Until a hydraulic valve is mounted, its four oil ports must be kept clean and its test oil kept in, which takes 80,000 closures a year. Each port is a 7.5 mm hole in the floor of a recess 12.5 mm across and 1.4 mm deep, and an O-ring of 9.2 mm bore and 1.8 mm cord already lies in that recess. The closure must leave the O-ring undisturbed, stay below the mounting face, push in by hand and come out again without marking the iron.

It has to grip a 7.5 mm hole lightly and cost next to nothing. LDPE is soft enough to seal against the iron without scratching it, and injection moulding suits 80,000 a year.

The head is 8.5 mm across, so it covers the hole and leaves about 0.2 mm to the O-ring all round: the ring is 12.8 mm across when free, and the 12.5 mm recess narrows its bore to about 8.9 mm. At 0.8 mm thick it lies 0.6 mm below the mounting face.

The shank is 3 mm long and tapers from 7.75 mm at the head to 7.35 mm at the tip. The tip enters freely, and only the upper 1.9 mm or so is squeezed. The shank is hollow, with a wall of 0.8 to 1.1 mm, so it yields as it goes in and cools evenly in the mould. Inside and outside taper for release, and the tool parts under the head. A 0.3 mm radius rounds the head's upper edge.

To take the plug out, push a hooked pick through the middle of the head, where 0.8 mm of LDPE covers the hollow, and pull. Don't pry under the rim: that would scratch the floor on which the O-ring seals, and could nick the ring.

The model, in CadQuery:

```python
"""Port plug."""

import cadquery as cq

EDGE = 0.3  # radius on the head's upper edge
PORT_D = 7.5
STOPPER_D, STOPPER_T = 8.5, 0.8
STOPPER_L, STOPPER_GRIP, STOPPER_TAPER = 3, 0.25, 0.2  # hollow shank

root = (PORT_D + STOPPER_GRIP) / 2
tip = root - STOPPER_TAPER

shank = (
    cq.Workplane("XZ")
    .polyline([
        (root, 0),
        (tip, -STOPPER_L),
        (tip - STOPPER_T, -STOPPER_L),
        (tip - STOPPER_T - STOPPER_TAPER / 2, 0),
    ])
    .close()
    .revolve(360, (0, 0, 0), (0, 1, 0))
)
plug = (
    cq.Workplane("XY")
    .circle(STOPPER_D / 2)
    .extrude(STOPPER_T)
    .faces(">Z")
    .edges()
    .fillet(EDGE)
    .union(shank)
)

result = plug
```
